- Job: stands on the hall floor under one foot of a machine track, holds the foot's levelling stud and ties it to the floor.
- Datum: the stud's axis. The stud is M24, upright, and screws into this part from above. A nut locks it on the top face.
- The track's underside hangs over the part at 118 mm above the floor and ends 45 mm outward of the stud.
- Floor anchors: four M20. The parts are anchored before the track is lowered onto the studs.
- Load on the stud: up to 60 kN down or 30 kN up, as the machine passes.
- Indoors, with welding dust.
- Needed: 1,560 a year.

The awkward load is the 30 kN of uplift. If all the anchors stood to one side of the stud, it would prise the plate off the floor. So two anchors stand astride the stud, 104 mm apart, and the other two 130 mm outward of them, clear of the track's edge.

The stud then bends the plate like a short beam: 30 kN × 104 / 4 = 780 N m. Counting only a 100 mm strip less the thread, 25 mm of S355 sees about 99 MPa. The same 25 mm gives the M24 thread about one diameter of hold.

The outline is 160 by 240 mm. That leaves 17 mm of steel beside each 22 mm anchor hole, whose 2 mm of play forgives a drill that wandered in concrete. The plate is laser-cut with 10 mm corners, tapped and painted. Both faces stay as rolled, because the stud does the levelling.

The model, in build123d:

```python
"""Levelling plate."""

from build123d import *

CENTRE = [(0, 0)]


def grid(xs, ys):
    return [(x, y) for x in xs for y in ys]


def pair(middle, span):
    return middle - span / 2, middle + span / 2


def shifted(points, origins):
    return [(x + u, y + v) for u, v in origins for x, y in points]


def size(span):
    return span[1] - span[0]


FOOT_PLATE = (160, 240, 25)
ANCHORS = grid(pair(0, 104), (0, -130))  # M20, two of them astride the stud so that uplift doesn't prise the plate
XY = Plane.XY
CUT = Mode.SUBTRACT


def rod(d, z0, z1, points=CENTRE, plane=XY, mode=Mode.ADD):
    with Locations(*[plane.location * Pos(x, y, (z0 + z1) / 2) for x, y in points]):
        Cylinder(d / 2, abs(z1 - z0), mode=mode)


def bore(d, z0, z1, points=CENTRE, plane=XY):
    rod(d, z0, z1, points, plane, CUT)


def slab(xs, ys, zs, r=0, plane=XY, mode=Mode.ADD, points=CENTRE, taper=0):
    """A block between two values on each axis of the plane, its upright edges rounded by r."""
    with BuildSketch(plane.offset(zs[0])) as outline:
        with Locations(*shifted(points, [(sum(xs) / 2, sum(ys) / 2)])):
            RectangleRounded(size(xs), size(ys), r) if r else Rectangle(size(xs), size(ys))
    extrude(outline.sketch, amount=size(zs), taper=taper, mode=mode)


def prism(corners, zs, r=0, plane=XY, mode=Mode.ADD):
    with BuildSketch(plane.offset(zs[0])) as outline:
        Polygon(*corners, align=None)
        if r:
            fillet(outline.vertices(), r)
    extrude(outline.sketch, amount=size(zs), dir=plane.z_dir, mode=mode)


def plate(outline, t, *holes, r=0):
    """A flat piece on z = 0: a rectangle (xs, ys) or a list of corners, with (diameter, points) holes."""
    with BuildPart() as piece:
        slab(*outline, (0, t), r) if len(outline) == 2 else prism(outline, (0, t), r)
        for d, points in holes:
            bore(d, 0, t, points)
    return piece.part


w, d, t = FOOT_PLATE

result = plate((pair(0, w), (-d + 60, 60)), t, (24, CENTRE), (22, ANCHORS), r=10)
```
